Eight a year are needed of the part from which a drone's retractable leg hangs between two upright plates.

- Datum: the pivot axis, which crosses the leg's axis at right angles.
- Plates: inner faces 132 mm apart, each 10 mm thick round the pivot. A flanged bush in each stands 1.5 mm into the gap, and a shim of about 0.5 mm lies beside it.
- Pivot pin: 20 mm, through both bushes, this part and the leg's tube.
- Leg: steel tube, 58 mm outside, reaching 32 mm above the pivot. The part slips on from above.
- Loads: 8 kN along the leg, with 1 kN sideways at the wheel, 620 mm below.
- The pin should be bent as little as possible.
- The leg swings 90°. End play must stay near 0.1 mm.
- Salt water and grit.

The tube is 58 mm wide in a gap of 132 mm, so a bare pin would bend across the space on each side. The yoke fills that space and supports the pin right up to the bushes.

It is milled from 7075-T6 and anodised against the salt water: a 74 mm ring with an arm on each side, 127.9 mm long in all. With bush flanges and shims, that leaves 0.1 mm of end play.

One bush takes at worst 4 kN from the leg's push and 1 kN × 620 / 142 = 4.4 kN from the side load. The pin then sees 8.4 kN / 314 mm² = 27 MPa in shear.

The arms are 32 mm wide and 44 mm tall round the 20 mm hole. At the ring they bend with about 34 MPa. The ring's wall is 8 mm, and its 44 mm height steadies the tube against tipping. Fillets of 12 mm join the arms to the ring.

The part in CadQuery (millimetres):

```python
"""Trunnion head. A yoke on the barrel's top that fills the gap between the two plates, so that the trunnion is sheared beside each bush and hardly bent."""

import cadquery as cq

LEAD_IN = 0.4  # chamfer at both ends of a seat
KEEL_X = 66
TRUNNION = 20
TRUNNION_BUSH = (23, 30, 1.5)
TRUNNION_HEAD, TRUNNION_SHIM = (74, 32, 44), (28, 20.1, 0.5)  # ring, arms and height; a shim at each end is chosen for 0.1 of end play
BARREL = 58


def lead_ins(piece, *seats):
    """Chamfers both ends of the piece's bores of these diameters."""
    mouths = piece.edges("%CIRCLE").filter(lambda edge: edge.IsClosed() and round(2 * edge.radius(), 3) in seats)
    return mouths.chamfer(LEAD_IN) if mouths.size() else piece


HEAD_X = KEEL_X - TRUNNION_BUSH[2] - TRUNNION_SHIM[2] - 0.05

d, arm, high = TRUNNION_HEAD
arms = cq.Workplane("XY").box(2 * HEAD_X, arm, high).edges("|Z").fillet(1)
head = (
    cq.Workplane("XY")
    .circle(d / 2)
    .extrude(high / 2, both=True)
    .union(arms)
    .edges("|Z")
    .filter(lambda edge: abs(edge.Center().x) < d / 2)
    .fillet(12)
)
head = head.cut(cq.Workplane("XY").circle(BARREL / 2).extrude(high, both=True))
head = head.cut(cq.Workplane("YZ").circle(TRUNNION / 2).extrude(2 * HEAD_X, both=True))

result = lead_ins(head, BARREL, TRUNNION)
```
